The remote of a toy car needs its "left" key. A thumb presses it, and it works a small switch with 0.25 mm of travel and 1.6 N.

Positions are from the switch's axis, heights from the outer face of the remote's front shell. The shell is 1.3 mm thick, and the switch's button, 3.5 mm across, stands with its top at −2.2 mm. Styling has fixed the key's outline by five corners (x, y): (−4.6, −0.2), (−1.7, 2.9), (3.4, 2.4), (3.6, −1.8) and (−3.9, −2.0), each rounded to 0.7 mm. The shell's window follows it 0.2 mm further out.

The key is dropped in from behind before the circuit board is fitted, and must not fall out through the window. Another key's edge lies at y −3.25. It should be easy to find by touch. Quantity: 200,000 a year.

Only 0.9 mm lies between the shell's inside and the button, so there is no room for a stem below the flange. The cap could be hollowed from below, but between walls of 1 mm the hollow would be only 2.6 mm wide, and the 3.5 mm button needs a seat in the middle of it, so little would be gained. The key is a solid piece of ABS, 3.8 mm high, that rests directly on the button.

A flange 0.6 mm thick stands 0.55 mm outside the outline. The window is 0.2 mm larger than the key, so 0.35 mm of flange stays behind the shell all round and holds it in. The neighbouring key is still 0.7 mm away. Above the flange 0.3 mm is left free, so the shell never presses the switch.

The cap rises 1.6 mm above the face, where a thumb finds it, and stays 1.3 mm proud or more when pressed. Its sides taper by 1° for the mould, and the top edge is rounded to 0.5 mm. The solid section may sink slightly on top, which I accept on a face this small.

The model, in CadQuery:

```python
"""Left key.

The brief's datum, the switch's axis at the shell's outer face, lies at (31, 5.6, 27) here; z points out of the shell.
"""

import cadquery as cq

WALL = 1.3
BOARD_T = 1
HUB_FACE = 27
SENDER_Z = 19.5
BUTTON_H = 4.3
KEY_FLANGE = 1
KEY_PLAY = 0.3
KEY_OUTLINE = [(26.4, 5.4), (29.3, 8.5), (34.4, 8), (34.6, 3.8), (27.1, 3.6)]
CORNER_R = 0.7
FLANGE_GROW = 0.55

face = HUB_FACE
under_face, button = face - WALL - KEY_PLAY, SENDER_Z + BOARD_T + BUTTON_H
foot = max(under_face - KEY_FLANGE, button)

flange = (
    cq.Workplane("XY", origin=(0, 0, foot))
    .polyline(KEY_OUTLINE)
    .close()
    .offset2D(FLANGE_GROW, "intersection")
    .extrude(under_face - foot)
    .edges("|Z")
    .fillet(CORNER_R + FLANGE_GROW)
)

shape = cq.Sketch().polygon(KEY_OUTLINE + KEY_OUTLINE[:1]).vertices().fillet(CORNER_R).reset()
cap = (
    cq.Workplane("XY", origin=(0, 0, under_face))
    .placeSketch(shape)
    .extrude(face + 1.6 - under_face, taper=1)
    .faces(">Z")
    .edges()
    .fillet(0.5)
)

result = flange.union(cap)
```
